- The straight part of a robot's forearm, between elbow casting and wrist flange. Wires run inside.
- The two neighbours' shoulders stand 281 mm apart; both rims are 75 mm across.
- Elbow: sleeve 69.88 mm across and 24 mm long, joined for good.
- Wrist: sleeve 69.94 mm across and 24 mm long, removable. It has six M3 threads 12 mm from its shoulder, at −90°, −45°, 0°, 45°, 90° and 135°. Their countersunk heads, 6.72 mm across, must not stand out.
- Load at the elbow end: about 43 N m of bending in steady use, 250 N m if the elbow's brake slips. Twist about 17 N m.
- Splashes; handled by the crew.
- 2,000 a year.

A round tube takes bending from any side and twist as well, and drawn 6061-T6 needs only sawing, facing, boring and drilling. I keep the outside at 75 mm, flush with both rims, with a 3 mm wall.

Drawn bores aren't true enough for a bond or a sliding fit, so both ends are bored to 70 mm for 25 mm. That leaves 2.5 mm of wall, the weakest full ring. At 250 N m the stress there is 250,000 × 37.5 / 374,600 = 25 MPa, far below the alloy's yield.

At the elbow the bore leaves 0.06 mm all round for epoxy. At the wrist six 3.4 mm holes are countersunk to 7.12 mm, which puts the heads 0.2 mm below the surface. The countersinks go 1.9 mm deep, so they don't break through the wall. Their uneven spacing lets the wrist go on in one position only.

The model, in OpenSCAD:

```openscad
// Forearm tube. Bonded on the elbow bend; the wrist's flange is screwed into its other end.

$fn = 96;

FOREARM = 395;
LEAD_IN = 0.5;
EDGE = 0.3;
CLEARANCE = 3.4;  // M3
SUNK_HEAD = 6.72;  // M3, ISO 10642: head
BRANCH = 49;

FORE_TUBE = 75;
ELBOW_END = 62;
FORE_RIM = 3;
FORE_WALL = 3;
FORE_SEAT = 70;
FORE_SLEEVE = 24;
FORE_TUBE_LENGTH = FOREARM - ELBOW_END - BRANCH - FORE_RIM;
SLEEVE_SCREW_LEVEL = 12;
SLEEVE_SCREW_SUNK = 0.2;
SLEEVE_SCREW_ANGLES = [-90, -45, 0, 45, 90, 135];  // between the grooves along the wrist's sleeve, which clear its flange's own screws; the wrist goes on one way only

eps = 0.01;

module link_tube(d, wall, length, seat, seat_length) {
    r = d / 2;
    seat_r = seat / 2;
    bore_r = r - wall;
    rotate_extrude($fn = 192)
        polygon([
            [seat_r, LEAD_IN], [seat_r + LEAD_IN, 0],
            [r - EDGE, 0], [r, EDGE],
            [r, length - EDGE], [r - EDGE, length],
            [seat_r + LEAD_IN, length], [seat_r, length - LEAD_IN],
            [seat_r, length - seat_length - 1], [bore_r, length - seat_length - 2],
            [bore_r, seat_length + 2], [seat_r, seat_length + 1]
        ]);
}

module plain_forearm_tube() {
    link_tube(FORE_TUBE, FORE_WALL, FORE_TUBE_LENGTH, FORE_SEAT, FORE_SLEEVE);
}

// Goes down from z = 0, with a 90 degree countersink
module countersunk_hole(radius, sink_radius, depth) {
    translate([0, 0, -depth])
        cylinder(r = radius, h = depth + eps);
    translate([0, 0, -sink_radius])
        cylinder(r1 = 0, r2 = sink_radius + eps, h = sink_radius + eps);
}

difference() {
    plain_forearm_tube();
    for (a = SLEEVE_SCREW_ANGLES)
        rotate([0, 0, a])
            translate([FORE_TUBE / 2, 0, SLEEVE_SCREW_LEVEL])
                rotate([0, 90, 0])
                    countersunk_hole(CLEARANCE / 2, SUNK_HEAD / 2 + SLEEVE_SCREW_SUNK, 2 * FORE_WALL);
}
```
